Compressed air reaches a robot's elbow through a 6 mm hose inside the casting and leaves outside through a 12 mm hose. This part takes it through the wall and turns it a right angle.

The casting has a flat, round-ended seat, about 88 × 30 mm. From its centre, with x along its length and the seat as z = 0: an Ø18 hole for the inner hose at x = 6, and M5 threads at x = −25 and −12, all on the centre line. A 1 mm rubber gasket lies between.

Both hose fittings have M10x1 threads, 6 mm long. The inner one points into the casting; the outer one must leave along +x.

Pressure is 6 bar, in dust and splashes. Order quantity is 3,000 a year.

Two crossing holes in a bar do this job, so a casting or a mould would gain nothing. The block is 64 × 24 × 20 mm, sawn from 6061-T6 flat bar, drilled, tapped and painted.

The inlet is tapped 8 mm deep from the seat at x = 6. The outlet is tapped 9 mm deep from the end, at z = 12, and its 9 mm drilling runs on until it meets the inlet. Above the outlet thread 3 mm of metal remains, and 7 mm on each side.

That long drilling fills the middle of the +x half, so both screws lie beyond its blind end. About 6.5 mm of wall separates it from the nearer screw hole.

The rubber gasket would therefore be squeezed less toward the outlet end, and over about the last 20 mm not at all: the screws' joint pull lies at x = −18.5, outside the middle third of the block's length (±10.7 mm). The joint need only keep dust and water out of the casting, since the air itself is sealed at the two threaded fittings. The gasket would fail at that, because the open gap would reach the Ø18 hole, whose edge lies at x = 15.

So the block is screwed straight onto the bare seat, on a 0.5 mm coat of neutral-curing silicone sealant wherever the two meet. The screws press out what isn't needed; toward the outlet end the silicone fills any gap that is left and sticks to both faces, so it needs no squeeze there. The casting's designer is asked to leave out the 1 mm gasket. Block and fittings then sit 1 mm lower, and the screws reach 1 mm deeper into the casting.

The model, in CadQuery:

```python
"""Air block. Its underside is z = 0 and lies on the casting's bare seat, on silicone sealant instead of a gasket."""

from math import radians, tan
import cadquery as cq

CLEAR = {3: 3.4, 4: 4.5, 5: 5.5, 6: 6.6, 8: 9, 10: 11, 12: 13.5, 16: 18}
PLUG_THREAD = (10, 1)  # M10x1, for both hose fittings
AIR_BLOCK = (64, 24, 20)
POINT = tan(radians(20))  # a drill's point


def tapped(d, pitch, depth, drilled):
    """The solid that a tapped hole takes away, from its mouth at the origin up along z."""
    r, core = d / 2, (d - pitch) / 2
    return (
        cq.Workplane("XZ")
        .polyline([(0, -1), (r, -1), (r, depth), (core, depth), (core, drilled), (0, drilled + core * POINT)])
        .close()
        .revolve(360, (0, 0), (0, 1))
    )


AIR_PORT, AIR_GALLERY, AIR_SCREWS = (6, 0), 12, [(-25, 0), (-12, 0)]

outlet = (
    tapped(*PLUG_THREAD, 9, AIR_BLOCK[0] / 2 - AIR_PORT[0] + 7)
    .rotate((0, 0, 0), (0, 1, 0), -90)
    .translate((AIR_BLOCK[0] / 2, 0, AIR_GALLERY))
)
inlet = tapped(*PLUG_THREAD, 8, AIR_GALLERY - 1).translate((*AIR_PORT, 0))
screws = (
    cq.Workplane("XY", origin=(0, 0, -1))
    .pushPoints(AIR_SCREWS)
    .circle(CLEAR[5] / 2)
    .extrude(AIR_BLOCK[2] + 2)
)

block = (
    cq.Workplane("XY")
    .box(*AIR_BLOCK, centered=(True, True, False))
    .cut(outlet)
    .cut(inlet)
    .cut(screws)
)

result = block
```
